Two identical ribs stiffen the curved chest of a kiosk robot, one above and one below its touchscreen. Distances are from the axis of the chest's curve, and x from the middle plane.

- The chest panel is glued to the rib's front edge; its inner face has a radius of 733 mm.
- The ends are glued into housings in the side boards, 9.2 mm wide and 4 mm deep. The boards' inner faces are at x = ±298, and the housings keep their full width to 632 mm from the axis.
- A metal bracket carries the 2.3 kg screen. It lies on the rib's outer face, with two 3.5 mm tapping screws at x = ±30, 647 mm from the axis; 7.5 mm of each enters the rib.
- A visitor may push the chest with 300 N, shared by both ribs.
- Four ribs a year, for indoor use.

A flat board on edge to the push is the stiffest simple shape here, and the housings call for 9 mm plywood. It is routed.

The front edge follows the panel at a radius of 732.8 mm, with 0.2 mm for glue. The rear edge is straight, 633 mm from the axis, where the housings end. That makes the rib about 100 mm deep in the middle and 35 mm at its ends, so the depth lies where the bending is greatest. With 150 N at mid-span, 150 x 596 / 4 = 22 N·m over a section of 9 x 100² / 6 = 15,000 mm³ gives 1.5 MPa.

The ends go 4 mm into the housings. Two 2.5 mm pilot holes run through the board, so the same piece serves above and below the screen: the bracket's screws can enter from either face.

CAD program (build123d, mm):

```python
"""Chest rib."""

import math
from build123d import *

BOW_R = 745
HALF_W = 310
SIDE_T = 12
SHELF_T = 9
HOUSING = 4
PLY_T = 3  # a bowed front is a backing and a face ply, glued together on a form, so that it keeps its bow
FRONT_T = 2 * PLY_T
GLUE = 0.2  # glue line
INNER_W = HALF_W - SIDE_T
CHEST_R = BOW_R - FRONT_T  # outer radius of the chest panel; the robot's fronts below it have BOW_R
CHEST_RIB_Z = (-72, 213)
CHEST_RIB_BACK = -633
BRACKET_T = 2
PILOT = {2.2: 1.8, 2.9: 2.4, 3: 2.1, 3.5: 2.5, 4.2: 3.5}
SUB = Mode.SUBTRACT
STAND = (Align.CENTER, Align.CENTER, Align.MIN)
Z = Vector(0, 0, 1)
BOTH = (-1, 1)


def seat(point, out, x_dir=None):
    """A place whose z points out of the work: a screw's head bears at its origin."""
    return Plane(origin=point, x_dir=x_dir, z_dir=out).location


VESA_Z = sum(CHEST_RIB_Z) / 2 + SHELF_T / 2
BRACKET_H = CHEST_RIB_Z[1] - CHEST_RIB_Z[0] + SHELF_T + 2 * BRACKET_T
BRACKET_SEATS = [seat((s * 30, CHEST_RIB_BACK - 14, VESA_Z + e * BRACKET_H / 2), e * Z) for e in BOTH for s in BOTH]


def boss(d, z0, z1, at=(Location(),), mode=Mode.ADD):
    """A cylinder from z0 to z1 along the z of each place."""
    with Locations(*[place * Pos(0, 0, min(z0, z1)) for place in at]):
        Cylinder(d / 2, abs(z1 - z0), align=STAND, mode=mode)


def bore(d, z0, z1, at=(Location(),)):
    boss(d, z0, z1, at, SUB)


def raise_up(sketch, z0, z1, at=Location(), mode=Mode.ADD):
    extrude((at * Pos(0, 0, z0) * sketch).faces(), z1 - z0, dir=Plane(at).z_dir, mode=mode)


CHEST_RIB_R = CHEST_R - FRONT_T - GLUE
RIB_HALF = INNER_W + HOUSING


def rib_outline(r, axis_y, back, half=RIB_HALF, windows=()):
    """A board with a bowed front edge; windows are (x, y, width, depth)."""
    corner = axis_y - math.sqrt(r * r - half * half)
    with BuildSketch() as outline:
        with BuildLine():
            ThreePointArc((-half, corner), (0, axis_y - r), (half, corner))
            Polyline((half, corner), (half, back), (-half, back), (-half, corner))
        make_face()
        for x, y, w, d in windows:
            with Locations((x, y)):
                RectangleRounded(w, d, 12, mode=SUB)
    return outline.sketch


def board(outline, t, holes=()):
    """A routed board on z = 0; holes are (d, x, y)."""
    with BuildPart() as part:
        raise_up(outline, 0, t)
        for d in {h[0] for h in holes}:
            bore(d, 0, t, [Pos(x, y) for size, x, y in holes if size == d])
    return part.part


def spots(d, seats):
    return [(d, s.position.X, s.position.Y) for s in seats]


def chest_rib_plan():
    return rib_outline(CHEST_RIB_R, 0, CHEST_RIB_BACK), SHELF_T, spots(PILOT[3.5], BRACKET_SEATS[:2])


result = board(*chest_rib_plan())
```
